The two outer poles of a three-pole breaker each have a copper contact arm that swings in a steel carrier. This pin is the hinge.

- Carrier: two cheeks, each 2 mm thick, 14.4 mm over their outer faces, with 4.1 mm holes.
- Arm: 10 mm wide, between the cheeks, also with a 4.1 mm hole.
- Motion: the arm turns 6.5° at every closing, and up to 13.5° in a short circuit.
- Load: just before the contacts touch, the contact spring and the arm's heel stop each push with 56 N, so the pin carries 112 N.
- Assembly: it goes in from one side, after the arm and its spring are in the carrier, and must then stay in for the breaker's life.
- Room: 13 mm to each side of the carrier's middle.
- Two are used in each breaker, or 60,000 a year.

Strength does not decide this pin. At 112 N, shared by two cheeks, a 4 mm shank sees about 4 MPa in shear (56 / 12.6). Rubbing does, because the arm turns on it at every operation. I therefore choose 16MnCr5, case hardened.

A hardened end cannot be spun over like a rivet, so one end has a head and the other a groove for a standard 3.2 mm clip.

- The head is 6 mm across and 0.9 mm thick, too large for the 4.1 mm hole.
- The shank is 14.5 mm long, 0.1 mm more than the carrier's width, so the clip does not pinch the cheeks.
- The groove is 3.2 mm in diameter and 0.65 mm wide for a 0.6 mm clip. It lies outside the cheek, where the arm's load does not reach it.
- A further 1.2 mm of full diameter backs the clip.

Cold heading suits 60,000 a year. It cannot form an undercut, so the groove is rolled in afterwards.

CAD program (build123d, mm):

```python
"""Arm pin."""

from build123d import *

CARRIER_IN = 5.2
TAIL_D = 4
SHEET = 2


def stepped(start, *steps, bore=0):
    """A round piece along z, from its steps (diameter, length)."""
    with BuildPart() as piece:
        for diameter, length in steps:
            with Locations((0, 0, start + length / 2)):
                Cylinder(diameter / 2, length)
            start += length
        if bore:
            Hole(bore / 2, 100)
    return piece.part


diameter = TAIL_D
half = CARRIER_IN + SHEET
groove = 3.2
clip = 0.6

result = stepped(-half - 0.9, (diameter + 2, 0.9), (diameter, 2 * half + 0.1), (groove, clip + 0.05), (diameter, 1.2))
```
